Design the prong of a lift's forks, two to a lift and 3,000 a year. It runs forward from the end of a crossbar, a steel tube 40 mm deep and 65 mm high, whose end is cut at 45° and closed by a 5 mm plate; the same prong must serve left and right. From the crossbar's centreline, the load's centre lies 440 mm ahead, and each prong carries 2,225 N there. Ducts and boxes are slid on and off, and the forks are also used upside down, so top and bottom must be alike.

A rectangular tube is the same either way up and stiff for its weight. I match the crossbar's 40 × 65 mm, so that the faces meet flush at the corner, and stand the 65 mm upright, in the direction of the load.

The moment at the corner is 2,225 N × 0.44 m = 0.98 kN·m. With a 3 mm wall the section modulus is just under 10,000 mm³, which gives about 100 MPa. S355 leaves room for the higher stress at the weld.

The prong ends 670 mm from the crossbar's centreline, 230 mm past the load's centre, so that a load is held well on both sides of its middle. It takes two saw cuts: a square one at the tip and a 45° mitre at the root, set back 3.5 mm along the tube for half the plate. Turned over, the same piece fits the other side. Powder coat follows welding.

The model, in OpenSCAD:

```openscad
// Tine, modelled on end: z runs forward from the crossbar's centreline, and the 65 mm height lies along y.

$fn = 96;

FORK_TUBE = [40, 65];
TINE_WALL = 3;
TINE_L = 670;
MITRE_T = 5;
MITRE_SET = MITRE_T / 2 / sin(45);

reach = 2 * FORK_TUBE[0];

module rounded_rect(w, h, r) {
    offset(r = r)
        square([w - 2 * r, h - 2 * r], center = true);
}

module box_tube(w, h, wall, length) {
    linear_extrude(height = length)
        difference() {
            rounded_rect(w, h, 2 * wall);
            rounded_rect(w - 2 * wall, h - 2 * wall, wall);
        }
}

module mitre() {
    rotate([90, 0, 0])
        linear_extrude(height = 2 * FORK_TUBE[1], center = true)
            polygon([
                [-reach, MITRE_SET + reach],
                [reach, MITRE_SET - reach],
                [-reach, MITRE_SET - reach]
            ]);
}

difference() {
    translate([0, 0, -FORK_TUBE[0]])
        box_tube(FORK_TUBE[0], FORK_TUBE[1], TINE_WALL, TINE_L + FORK_TUBE[0]);
    mitre();
}
```
